On each side of a hip exoskeleton one bar ties the hip joint to the actuator's rear pivot and hangs from the frame on two posts. Ten are needed a year.

Datum: hip axis, x forward, z up, sizes in mm.

- Hip arms lie on both sides, 19 apart: 6 m6 dowels at (−34.5, 107.5) and (5, 107.5), M4 screws at (−19, 110) and (−7, 110).
- Pivot arms, also 19 apart: dowels at (−228.5, 151) and (−215.5, 151), M4 screws at (−228.5, 159.5) and (−215.5, 159.5).
- Front post stands at z 117, with threaded M4 holes at x −42 and −27.
- Rear post stands at z 156.5; M4 screws come down through it at x −190.5 and −175.5.
- Keep clear: a circle of radius 92 about the hip; the actuator, up to z 143 behind x −218 and z 134 from there to x −165, falling to z 116 at x −156.
- Peak bending: 75 N m just behind the rear post, 43 N m between the posts, 120 N m in the hip block under the front post.
- Both arm pairs must line up without play.

The actuator needs height at the rear, while the hip arms want a low mounting to stay short. So the bar is stepped: a low limb at z 96 to 108, a riser at x −145 to −133, and a high limb at the rear. All of it is one profile 19 mm wide, milled from 7075-T6.

Behind the rear post the bar is 17.5 mm deep: 75,000 / (19 × 17.5² / 6) = 77 MPa. That depth also lets the rear post's screws end blind. The low limb is 12 mm deep with 7 mm slots to save mass, and 43,000 / (12 × 12² / 6) = 149 MPa, acceptable in this alloy. The riser and the slope above it have 9 mm slots: even the full 43 N m would bring 43,000 / (10 × 12² / 6) = 179 MPa there, little over a third of yield. The hip block is 21 mm deep and runs on under the front post. Even if the 7.5 mm sinks for the screw heads cut its width all the way up, 120,000 / (11.5 × 21² / 6) = 142 MPa. The underside ramps up to 144.5 at the pivot block to clear the actuator.

The dowels are a press fit in 5.98 mm holes and allow no error in spacing. So each pair of arms is first screwed on with a mandrel in both bearing seats, which lines them up, and these holes are reamed through bar and arms together. The arms' holes are then opened to 6 H7, and the pieces stay a set. The front post's screws enter from below, with sunk heads.

CAD program (CadQuery, mm):

```python
"""Carrier bar, seen from the wearer's right. The origin is on the hip axis, midway across the bar: x forward, y up (the brief's z), z across."""

from math import hypot, radians, tan
import cadquery as cq

PIVOT_X, PIVOT_H = -222, 75
PITCH = {2: 0.4, 2.5: 0.45, 3: 0.5, 4: 0.7, 5: 0.8, 6: 1, 10: 1.5}
CORE = {2: 1.6, 2.5: 2.05, 3: 2.5, 4: 3.3, 5: 4.2, 6: 5, 10: 8.5}
CLEAR = {2: 2.4, 2.5: 2.9, 3: 3.4, 4: 4.5, 5: 5.5, 6: 6.6, 10: 10.5}
SINK = {2.5: 5, 3: 6, 4: 7.5, 5: 9}
SINK_DEPTH = {"guard": 4.5, "bar": 4.5, "mount": 3, "ear": 5, "strut": 4.5}
LEAD_IN = 0.3
THREAD_DEPTH = {"lug": 12, "post": 12.5, "housing": 7, "hub": 11.5, "bar": 11.5, "shaft": 10.5, "saddle": 12}
BAR_W, BAR_T, BAR_LOW, BAR_HIGH, BAR_RISE, BAR_KNEE, BAR_R = 19, 12, 96, 144.5, -145, 126, 4.5
NECK_UNDER, NECK_RAMP = 139, 8
BAR_SLOT_W, BAR_SLOTS = 7, [(-126, -92), (-86, -52)]
KNEE_SLOT_W, KNEE_SLOT, WEB_SLOT = 9, (-160, -146.5), (112.5, 123)
BLOCK_RECESS, BLOCK_RECESS_DEPTH = (-7, 7), 2  # in the top of the hip block
POST_W = 23
POST_HOLES = 15
FRONT_POST_X, REAR_POST_X = -34.5, -183
POST_SCREWS = [x + k * POST_HOLES / 2 for x in (FRONT_POST_X, REAR_POST_X) for k in (-1, 1)]
ARM_W = 24
HIP_TOP, PIVOT_TOP = 117, 89
HEEL_LINE = 107.5
HIP_DOWELS, HIP_SCREWS = [(x, HEEL_LINE) for x in (FRONT_POST_X, 5)], [(x, 110) for x in (-19, -7)]
PIVOT_DOWELS, PIVOT_SCREWS = [[(PIVOT_X + s * 6.5, PIVOT_H + y) for s in (-1, 1)] for y in (76, 84.5)]
DOWEL_D = 6
DOWEL_PRESS = 0.02


def outline(corners, width):
    """A polygon, extruded to width about the XY plane; a corner's third number is its radius."""
    rounded = [c[:2] for c in corners if len(c) == 3]
    return (
        cq.Workplane("XY")
        .polyline([c[:2] for c in corners])
        .close()
        .extrude(width / 2, both=True)
        .edges("|Z")
        .filter(lambda e: any(hypot(e.Center().x - x, e.Center().y - y) < 0.01 for x, y in rounded))
        .fillet(BAR_R)
    )


def blind(size, depth):
    """A blind hole down y from the origin: tapped to depth, drilled three pitches deeper."""
    core, floor = CORE[size] / 2, depth + 3 * PITCH[size]
    points = [(0, 0), (size / 2, 0), (size / 2, depth), (core, depth), (core, floor), (0, floor + core / tan(radians(59)))]
    return cq.Workplane("XY").polyline([(r, -y) for r, y in points]).close().revolve(360, (0, 0), (0, 1))


def slot(span, width, plane, origin, depth):
    """A slot over a span of the plane's x, extruded to depth."""
    a, b = span
    return cq.Workplane(plane, origin=origin).center((a + b) / 2, 0).slot2D(b - a, width).extrude(depth)


half, low, high, rise = ARM_W / 2, BAR_LOW + BAR_T, BAR_HIGH + BAR_T, BAR_RISE + BAR_T
knee = BAR_KNEE - BAR_T * tan(radians(22.5))
rear, block = PIVOT_H + PIVOT_TOP, PIVOT_X + half
foot = FRONT_POST_X - POST_W / 2  # the hip block runs on under the front post, to bear 120 N m at peak torque

piece = outline([(half, BAR_LOW), (half, HIP_TOP), (foot, HIP_TOP), (foot, low, BAR_R), (rise, low, BAR_R), (rise, BAR_KNEE, BAR_R),
                 (rise - high + BAR_KNEE, high, BAR_R), (block, high, BAR_R), (block, rear), (PIVOT_X - half, rear), (PIVOT_X - half, BAR_HIGH),
                 (block - NECK_RAMP, BAR_HIGH, BAR_R), (block, NECK_UNDER, BAR_R), (BAR_RISE - NECK_UNDER + knee, NECK_UNDER, BAR_R), (BAR_RISE, knee, BAR_R),
                 (BAR_RISE, BAR_LOW, BAR_R)], BAR_W)

for spans, width in ((BAR_SLOTS, BAR_SLOT_W), ([KNEE_SLOT], KNEE_SLOT_W)):
    for span in spans:
        piece = piece.cut(slot(span, width, "XZ", (0, 0, 0), -2 * BAR_HIGH))
piece = piece.cut(slot(WEB_SLOT, KNEE_SLOT_W, "YZ", (rise, 0, 0), -2 * BAR_T))
piece = piece.cut(slot(BLOCK_RECESS, KNEE_SLOT_W, "XZ", (0, HIP_TOP, 0), BLOCK_RECESS_DEPTH))

side = cq.Workplane("XY", origin=(0, 0, BAR_W / 2))
piece = (
    piece.copyWorkplane(side)
    .pushPoints(HIP_DOWELS + PIVOT_DOWELS)
    .hole(DOWEL_D - DOWEL_PRESS)
    .faces("<Z or >Z")
    .edges("%CIRCLE")
    .edges(cq.selectors.RadiusNthSelector(0))
    .chamfer(LEAD_IN)
)
piece = piece.copyWorkplane(side).pushPoints(HIP_SCREWS + PIVOT_SCREWS).hole(4)

piece = (
    piece.copyWorkplane(cq.Workplane("XZ", origin=(0, BAR_LOW, 0)))
    .pushPoints([(x, 0) for x in POST_SCREWS[:2]])
    .cboreHole(CLEAR[4], SINK[4], SINK_DEPTH["bar"])
)
for x in POST_SCREWS[2:]:
    piece = piece.cut(blind(4, THREAD_DEPTH["bar"]).translate((x, high, 0)))

result = piece
```
